Each wheel of a rover turns round a fixed hollow axle, and six of these axles are needed a year for work in sand and dust. Measured outward from its mounting face, the axle centres in a 64 mm socket with eight M6 threads on an 88 mm circle, two of them astride the lowest point, carries a 75 mm shaft seal at 17 to 27 mm and a 70 × 90 × 10 mm bearing at 29 to 39 mm with a 4 mm spacer ring beyond it, and ends at 459 mm in a motor flange with a 68 mm socket and six M5 screws on a 59 mm circle, one of them at the lowest point. The bearing is fitted over the outer end, a motor 45 mm in diameter lies inside, a 7 mm battery lead with a 15 mm plug enters from below at 229 mm through a rubber bush made for a 16 mm hole, and a 3 g bump presses with 1.15 kN at 527 mm.

The axle beyond the bearing must pass through its 70 mm bore, while the motor wants the inside. I turn the axle from aluminium 6061-T6 with a 50 mm bore, which leaves 2.5 mm round the motor.

The outside follows the order of assembly: a 104 × 8 mm flange, a 75 mm seal journal, a 70.01 mm bearing seat with a circlip groove beyond the spacer, a 55 mm waist and a 67.96 mm head. The head is thick enough for the M5 threads and still passes the bearing.

The plain waist is weakest where it begins, 65 mm from the face: 1.15 kN × 462 mm over 5,180 mm³ is 103 MPa. The section through the 16 mm lead hole stays at about 90 MPa, but the hole's edge sees at least three times the plain tube's 1.15 kN × 298 mm over 5,180 mm³, which is 66 MPa. At 200 MPa or more, against a yield of 240 MPa, that edge is the axle's weakest spot. It must be rounded and polished, and masked from the hard anodising, whose brittle layer would start cracks there. Whenever the wheel is open, the bush must come out and the edge be looked at for cracks.

Hard anodising gives the seal's lip a surface that grit doesn't score quickly. So long a part is turned with a steady.

The part in CadQuery (millimetres):

```python
"""Axle tube. z runs outward, with the mounting face at z = 41, and x points down. Fixed by its flange; the wheel's bearing and its spacer sit between the seal's journal and a DIN 471 circlip, and the motor lies in its outer end."""

import math
import cadquery as cq

PITCH = {2.5: 0.45, 3: 0.5, 4: 0.7, 5: 0.8, 6: 1, 8: 1.25, 10: 1.5, 12: 1.5}  # ISO coarse threads, and the fine one of a cable gland
CLEARANCE = {2.5: 2.9, 3: 3.4, 4: 4.5, 5: 5.5, 6: 6.6, 8: 9, 10: 11}  # ISO 273, medium
LEAD_IN = 0.5  # chamfer on turned edges and bearing seats
PILOT = 0.02  # off the radius of a spigot
SEAT = 0.005  # on the radius of a bearing's journal, k5

BOSS_TO = 83
INNER_BEARING_BORE = 70
WHEEL_SEAL_BORE = 75
AXLE_FACE, AXLE_PILOT, AXLE_FLANGE_D, AXLE_FLANGE_T = 41, 64, 104, 8
TUBE_BORE, TUBE_WAIST, TUBE_HEAD, TUBE_END = 50, 55, 68, 500
INNER_BEARING_Z = 70
TUBE_CLIP_Z = BOSS_TO + 1  # a spacer brings the circlip out of the wheel's plate that holds the bearing, for its lugs need 87 clear
FLANGE_FACE = 512
AXLE_SCREW_D = 6
TUBE_SCREW_D, TUBE_SCREW_LENGTH = 5, 22
TUBE_SCREW_GRIP = FLANGE_FACE - TUBE_END  # what lies between head and thread
LEAD_HOLE_Z = 270
LEAD_HOLE = 16


def bolt_circle(d, count, z, start=0):
    return cq.Workplane("XY", origin=(0, 0, z)).polarArray(d / 2, start, 360, count)


flange = AXLE_FACE + AXLE_FLANGE_T
seat = INNER_BEARING_BORE / 2 + SEAT
pilot = AXLE_PILOT / 2 - PILOT
head = TUBE_HEAD / 2 - PILOT
rim, journal = AXLE_FLANGE_D / 2, WHEEL_SEAL_BORE / 2
clip = TUBE_CLIP_Z

# half section as (radius, z)
section = [
    (TUBE_BORE / 2, AXLE_FACE - 4),
    (pilot - LEAD_IN, AXLE_FACE - 4),
    (pilot, AXLE_FACE - 4 + LEAD_IN),
    (pilot, AXLE_FACE),
    (rim - LEAD_IN, AXLE_FACE),
    (rim, AXLE_FACE + LEAD_IN),
    (rim, flange - LEAD_IN),
    (rim - LEAD_IN, flange),
    (journal, flange),
    (journal, INNER_BEARING_Z - LEAD_IN),
    (journal - LEAD_IN, INNER_BEARING_Z),
    (seat, INNER_BEARING_Z),
    (seat, clip),
    (67 / 2, clip),
    (67 / 2, clip + 2.65),
    (seat, clip + 2.65),
    (seat, clip + 8),
    (TUBE_WAIST / 2, clip + 22),
    (TUBE_WAIST / 2, TUBE_END - 36),
    (head, TUBE_END - 20),
    (head, TUBE_END - LEAD_IN),
    (head - LEAD_IN, TUBE_END),
    (TUBE_BORE / 2, TUBE_END),
]
tube = cq.Workplane("XZ").polyline(section).close().revolve(360, (0, 0), (0, 1))

# clearance holes in the flange
tube = tube.cut(
    bolt_circle(88, 8, flange, start=22.5).circle(CLEARANCE[AXLE_SCREW_D] / 2).extrude(-AXLE_FLANGE_T)
)

# tapped holes in the outer end
pitch = PITCH[TUBE_SCREW_D]
thread_depth = math.ceil(TUBE_SCREW_LENGTH - TUBE_SCREW_GRIP + 2 * pitch)
tube = tube.cut(bolt_circle(59, 6, TUBE_END).circle(TUBE_SCREW_D / 2).extrude(-thread_depth))
tube = tube.cut(
    bolt_circle(59, 6, TUBE_END).circle(round(TUBE_SCREW_D - pitch, 1) / 2).extrude(-(thread_depth + 2 * pitch))
)

# for the battery's lead
tube = tube.cut(
    cq.Workplane("YZ", origin=(TUBE_WAIST / 2, 0, LEAD_HOLE_Z)).circle(LEAD_HOLE / 2).extrude(-8)
)

result = tube
```
